- Carries one wheel of a rover that turns by skidding, and drives it. Six a year.
- Datum: the gear motor's front face, distances outward.
- The motor's shaft is 12 mm, ends at 32 mm, and has a 4 x 4 x 20 mm key and an M5 thread in its end.
- Two bearings, 20 mm bore and 7 mm wide, lie at 5.5 to 12.5 and 23.5 to 30.5 mm. A spacer parts their inner rings, and the first rests on a washer that lies at 3 to 5.5 mm, against the shaft's collar. A lip seal for a 25 mm shaft lies at 31 to 35 mm.
- The wheel's flat web is 5 mm thick and begins at 45.5 mm. It has a 24 mm centre hole and six M5 screws on a 52 mm circle.
- Loads: 21 N m from the brake; 118 N upright with 94 N sideways at the tyre's 114 mm radius; 350 N upright on stones.
- Mud and water. The hub must come off by hand.

Mud reaches the seal, so its track must not rust: I turn the hub from stainless 303 and grind track and journal.

The journal is 19.99 mm, a sliding fit, so the hub pulls out of its bearings by hand. An M5 screw through the bore holds it on the motor's shaft. A lead-in before the 25 mm track spares the seal's lip.

In a turn the tyre brings 94 x 0.114 + 118 x 0.0175 = 12.8 N m to the journal's shoulder. That is about 20 MPa, keyway included. The brake's 21 N m press on the key with 3.5 kN, or roughly 150 MPa over 24 mm², which is the highest stress here. Above the keyway 2.2 mm of wall remain in the middle and 1.9 mm at its corners.

The flange is 63 mm in diameter and 6 mm thick, enough for the six M5 threads. A 23.9 mm pilot centres the wheel, so its screws only clamp.

CAD program (CadQuery, mm):

```python
"""Wheel hub."""

import cadquery as cq

LEAD_IN = 0.5

RIM_T = 2.5
WHEEL_Z = 48
MOTOR_PILOT_H = 3
MOTOR_SHAFT = 12
WHEEL_BEARING, WHEEL_BEARING_B, WHEEL_SPACER, COLLAR_WASHER = 20, 7, 11, 2.5  # two 6804 bearings, clamped on the hub and free to slide in their housing
WHEEL_BEARING_Z = [MOTOR_PILOT_H + COLLAR_WASHER + k * (WHEEL_BEARING_B + WHEEL_SPACER) for k in range(2)]
SEAL_D = 25
SEAL_RAMP = (0.8, 2)
WHEEL_FLANGE, WHEEL_FLANGE_T, WHEEL_PILOT, WHEEL_PCD = 63, 6, 24, 52
WHEEL_KEY = 4


def keyway(shaft, key):
    """DIN 6885: the hub's groove reaches this far from the axis."""
    return shaft / 2 + {4: 1.8, 5: 2.3, 6: 2.8}[key]


BEARING_END = WHEEL_BEARING_Z[1] + WHEEL_BEARING_B
WEB_Z, HUB_END = WHEEL_Z - RIM_T, WHEEL_Z + RIM_T
HUB_START, FLANGE_Z, HUB_JOURNAL = WHEEL_BEARING_Z[0] + 0.2, WEB_Z - WHEEL_FLANGE_T, WHEEL_BEARING - 0.01  # g6: the hub slides out of its bearings
JOURNAL_R, SEAL_R, FLANGE_R, PILOT_R = HUB_JOURNAL / 2, SEAL_D / 2, WHEEL_FLANGE / 2, (WHEEL_PILOT - 0.1) / 2

# (radius, z), with a lead-in on each outer corner
WHEEL_HUB_PROFILE = [
    (0, HUB_START),
    (JOURNAL_R - LEAD_IN, HUB_START),
    (JOURNAL_R, HUB_START + LEAD_IN),
    (JOURNAL_R, BEARING_END),
    (SEAL_R - SEAL_RAMP[0], BEARING_END),
    (SEAL_R, BEARING_END + SEAL_RAMP[1]),
    (SEAL_R, FLANGE_Z),
    (FLANGE_R - LEAD_IN, FLANGE_Z),
    (FLANGE_R, FLANGE_Z + LEAD_IN),
    (FLANGE_R, WEB_Z - LEAD_IN),
    (FLANGE_R - LEAD_IN, WEB_Z),
    (PILOT_R, WEB_Z),
    (PILOT_R, HUB_END - LEAD_IN),
    (PILOT_R - LEAD_IN, HUB_END),
    (0, HUB_END),
]

hub = cq.Workplane("XZ").polyline(WHEEL_HUB_PROFILE).close().revolve(360, (0, 0), (0, 1))

bore = cq.Workplane("XY").circle(MOTOR_SHAFT / 2).extrude(HUB_END + 1)
screw_holes = (
    cq.Workplane("XY", origin=(0, 0, WEB_Z))
    .polarArray(WHEEL_PCD / 2, 0, 360, 6)
    .circle(5 / 2)
    .extrude(-WHEEL_FLANGE_T)
)
key_slot = cq.Workplane("XY").box(
    keyway(MOTOR_SHAFT, WHEEL_KEY), WHEEL_KEY, HUB_END + 1, centered=(False, True, False)
)

result = hub.cut(bore).cut(screw_holes).cut(key_slot)
```
